- Guides the rollers of a valve drive, stops them at the end of travel, and frees the carrier to rock only there.
- Datum: the flange's face and the track's centre line.
- Rollers, 32 mm across and 15 mm wide: a pivot roller running between 75 and 20 mm, where it must stop, and a guide roller behind it, up to 144 mm.
- Carrier key: top 15.93 mm above the line, from 82 to 87 mm behind the pivot. It must be held down in travel. After the stop it swings up 2.1 mm about the pivot.
- Side plate: M4 threads 22.2 mm off the line, above at 9, 39, 75 and 128 mm, below at 9, 60, 94 and 128. Dowels, 6 mm, at 21.25 mm: above at 28, below at 71.
- Room: 15.2 mm between plate and carrier, 54 mm high, 162 mm long.
- Peak: 6.1 kN up at the pivot's stop, 4.5 kN down at 80 mm.
- 400 of this hand a year.

A 32 mm roller with a 14 mm tread at 6.1 kN presses on a flat track with about 1.0 GPa. That calls for hardened 440C. The rail is milled, hardened, and its track and notch wire-cut afterwards, so they are true to each other.

The track is 32.06 mm high, 0.06 mm more than the rollers. It is open at the rear, and its round front end seats the pivot at exactly 20 mm.

The notch in the upper wall is 6.3 mm long and reaches 18.5 mm above the line, 0.4 mm more than the risen key. Its back leans with the key's swing and stays 0.1 mm behind it, so the pivot cannot leave its seat while the carrier is tilted.

The dowels take the roller loads in shear. On a stiff rail the front one would carry (6.1 x 51 + 4.5 x 9) / 43 = 8.2 kN, or 290 MPa. But without the screws' grip this rail is not stiff: only 3.5 mm of steel joins its two arms in front of the track, and the 8.2 x 26 - 6.1 x 18 = 103 N m passing there would mean over 3 GPa, more than hardened 440C can bear. So the screws must hold each arm in line. The pivot's load, 8 mm from its dowel, turns the upper arm with 6.1 x 8 = 49 N m. Its four M4 screws, of class 12.9 and tightened to 6 kN each, resist with 0.72 kN each at a friction of 0.12, or 0.72 x (19 + 11 + 47 + 100) = 127 N m about the dowel. The lower arm needs less. The front hole is round. The rear one is a slot 0.5 mm longer, so hole spacing cannot jam it. Screw heads sink 4.4 mm into counterbores open to the rail's edge. There are no threads in the hard steel.

The part in build123d (millimetres):

```python
"""Guide rail."""

from build123d import *

QUENCH_R = 0.762
CLEAR = {2.5: 2.7, 3: 3.4, 4: 4.5, 5: 5.5, 6: 6.6, 8: 9}
SLIP = 0.02
PIVOT_SHUT = 20
ROLLER_D = 32
TRACK_W = ROLLER_D + 0.06
KEY_REAR = 87
KEY_PLAY = 0.1
KEY_TOP = TRACK_W / 2 - KEY_PLAY
KEY_LEAN = KEY_TOP / KEY_REAR  # its back and the notch's follow its swing about the pivot
NOTCH_L, NOTCH_TOP, NOTCH_R = 6.2, 18.5, 0.5
RAIL_FRONT, RAIL_REAR, RAIL_H, RAIL_T = 0.5, 161.5, 53, 15
RAIL_SCREW_X = {1: (9, 39, 75, 128), -1: (9, 60, 94, 128)}
RAIL_ROW = 22.2
RAIL_BORE = 8.6
RAIL_SINK = 4.4
DOWEL_X = {1: 28, -1: 71}
DOWEL_ROW = 21.25
DOWEL_D = 6
DOWEL_SLOT = 0.5
DOWN = (Align.CENTER, Align.CENTER, Align.MAX)
X = Vector(1, 0, 0)
Y = Vector(0, 1, 0)
SIDES = (-1, 1)


def rail_screws(up):
    """Places in x and z. A rail of the opposite hand is drawn turned over: its up is -1."""
    return [(x, up * t * RAIL_ROW) for t in SIDES for x in RAIL_SCREW_X[t]]


def dowels(up):
    return [(DOWEL_X[t], up * t * DOWEL_ROW) for t in SIDES]


def facing(normal, point):
    """A place whose z axis is the outward normal of a face."""
    return Plane(point, x_dir=Y if normal.X else X, z_dir=normal).location


def sunk(d, depth):
    Cylinder(d / 2, depth, align=DOWN, mode=Mode.SUBTRACT)


def rail_track():
    """The rollers' track in x and z; its round end is the pivot's seat."""
    with BuildSketch() as track:
        SlotCenterPoint((RAIL_REAR, 0), (PIVOT_SHUT + (TRACK_W - ROLLER_D) / 2, 0), TRACK_W)
    return track.sketch


def key_back(z):
    return KEY_REAR - KEY_LEAN * (z - KEY_TOP)


def rail_notch(up):
    """Corners (x, z, radius) of the notch that takes the key."""
    back = [(PIVOT_SHUT + KEY_PLAY + key_back(z), up * z, NOTCH_R) for z in (KEY_TOP - 1, NOTCH_TOP)]
    return [*back, *((PIVOT_SHUT + KEY_REAR - NOTCH_L, z, r) for _, z, r in back[::-1])]


def rounded_polygon(corners):
    with BuildSketch() as shape:
        with BuildLine():
            Polyline(*[(x, y) for x, y, _ in corners], close=True)
        make_face()
        for x, y, r in corners:
            if r:
                fillet(shape.vertices().sort_by_distance((x, y, 0))[0], r)
    return shape.sketch


up = 1

track, notch = rail_track(), rounded_polygon(rail_notch(up))
slotted, round_hole = dowels(up)
with BuildPart() as counterbore:  # open to the rail's edge
    with BuildSketch():
        SlotCenterPoint((0, RAIL_BORE / 2), (0, 0), RAIL_BORE)
    extrude(amount=-RAIL_SINK)
    fillet(counterbore.edges().group_by(Axis.Z)[0], QUENCH_R)
with BuildPart() as rail:
    with BuildSketch(Plane.XZ):
        with Locations((RAIL_FRONT, 0)):
            Rectangle(RAIL_REAR - RAIL_FRONT, RAIL_H, align=(Align.MIN, Align.CENTER))
        add([track, notch], mode=Mode.SUBTRACT)
        with Locations(round_hole):
            Circle((DOWEL_D + SLIP) / 2, mode=Mode.SUBTRACT)
        with Locations(slotted):
            SlotCenterToCenter(DOWEL_SLOT, DOWEL_D + SLIP, mode=Mode.SUBTRACT)
    extrude(amount=-RAIL_T)
    with Locations(*[facing(Y, (x, RAIL_T, z)) * Rot(0, 0, 180 * (z > 0)) for x, z in rail_screws(up)]):
        add(counterbore.part, mode=Mode.SUBTRACT)
        sunk(CLEAR[4], RAIL_T)

result = rail.part
```
